A printer's column has two upright slots, 18 mm wide, in its front cover, and behind them a slide moves 120 mm up and down at 200 mm/s; a guard behind each slot, 120 a year in all, must keep fingers from the slide's upper edge. Measured down from the underside of the column's cap and back from the cover's rear face, the slot ends at 31 mm, the slide's front face lies 6 mm back, and its upper edge moves between 6 and 126 mm down. Spacers 15 mm wide travel in the slot with the slide and rise to 138 mm, while the cap offers M4 threads 9 mm to each side of the slot's middle, 14 mm back.

The slot is open wherever the slide has sunk away from it, so the guard hangs from the cap and reaches past the lowest place of the slide's upper edge. Its foot ends 134 mm down: 8 mm of lap with the slide, and nearly 4 mm above the spacers when they are up.

It lies against the cover, and its last 18 mm lean back by 10°. That leaves 1.35 mm between foot and slide, too little for a fingertip, while the rest keeps well clear of the moving plate. A finger that pushes the foot only presses it onto the slide's flat face.

It is 32 mm wide and so laps the slot by 7 mm on each side. The top is folded back 22 mm under the cap, with two 4.5 mm holes; sheet and low button heads take 3.7 mm of the 6 mm left above the raised slide.

Laser-cut and folded 1.52 mm DC01 does this in one piece. It is tumbled, because fingers may touch its edges, and painted black.

The model, in OpenSCAD:

```openscad
// Slot guard. Hangs from the cap behind a slot of the cover and always laps the slide, whose top edge so meets no finger. Its foot is a ramp.
// x = 0 is the slot's middle. y runs back, with the cover's rear face at y = 40; z runs up, with the cap's underside at z = 526.

$fn = 96;
eps = 0.01;

BOTH = [-1, 1];
SHEET = 1.52;
CLEAR_4 = 4.5;
COLUMN_Y0 = 40;
COLUMN_H = 526;
SLIDE_Y1 = 62;
SLIDE_Z1 = 400;
SLOT_GUARD_W = 32;
SLOT_GUARD_Z = SLIDE_Z1 - 8;
SLOT_GUARD_RAMP = [18, 10];  // length, angle
SLOT_GUARD_SCREWS = [for (s = BOTH) [s * 9, 54]];

back = COLUMN_Y0 + SHEET;
top = COLUMN_H - SHEET;
long = SLOT_GUARD_RAMP[0];
angle = SLOT_GUARD_RAMP[1];
knee = SLOT_GUARD_Z + long * cos(angle);

function polar(r, angle, u = 0, v = 0) = [u + r * cos(angle), v + r * sin(angle)];

function unit(v) = v / norm(v);

// The points of a corner p between two neighbours, rounded with radius r.
function rounded(before, p, after, r) =
    r == 0 ? [p] :
    let (
        a = unit(before - p),
        b = unit(after - p),
        half = acos(a * b) / 2,
        centre = p + unit(a + b) * r / sin(half),
        start = p + a * r / tan(half) - centre,
        from = atan2(start[1], start[0]),
        sweep = sign(cross(b, a)) * (180 - 2 * half),
        steps = ceil($fn * abs(sweep) / 360)
    )
    [for (i = [0 : steps]) polar(r, from + sweep * i / steps, centre[0], centre[1])];

// A face from corners [u, v, radius].
module outline(corners) {
    n = len(corners);
    points = [for (c = corners) [c[0], c[1]]];
    polygon([
        for (k = [0 : n - 1])
            each rounded(points[(k + n - 1) % n], points[k], points[(k + 1) % n], corners[k][2])
    ]);
}

// The section of sheet t thick that lies left of a line, with an inside radius of t at each bend.
module bent(line, t) {
    last = len(line) - 1;
    ways = [for (i = [0 : last - 1]) unit(line[i + 1] - line[i])];
    sides = [
        for (i = [0 : last])
            let (
                p = line[i],
                a = ways[max(i - 1, 0)],
                b = ways[min(i, last - 1)],
                q = p + [-a[1] - b[1], a[0] + b[0]] * t / (1 + a * b),
                side = cross(a, b),
                radii = abs(side) < 1e-9 ? [0, 0] : side > 0 ? [2 * t, t] : [t, 2 * t]
            )
            [[p[0], p[1], radii[0]], [q[0], q[1], radii[1]]]
    ];
    outline(concat(
        [for (i = [0 : last]) sides[i][0]],
        [for (i = [last : -1 : 0]) sides[i][1]]
    ));
}

difference() {
    rotate([90, 0, 90])
        linear_extrude(SLOT_GUARD_W, center = true)
            bent([polar(long, angle - 90, back, knee), [back, knee], [back, top], [SLIDE_Y1, top]], SHEET);

    for (c = SLOT_GUARD_SCREWS)
        translate([c[0], c[1], top - eps])
            cylinder(d = CLEAR_4, h = SHEET + 2 * eps);
}
```
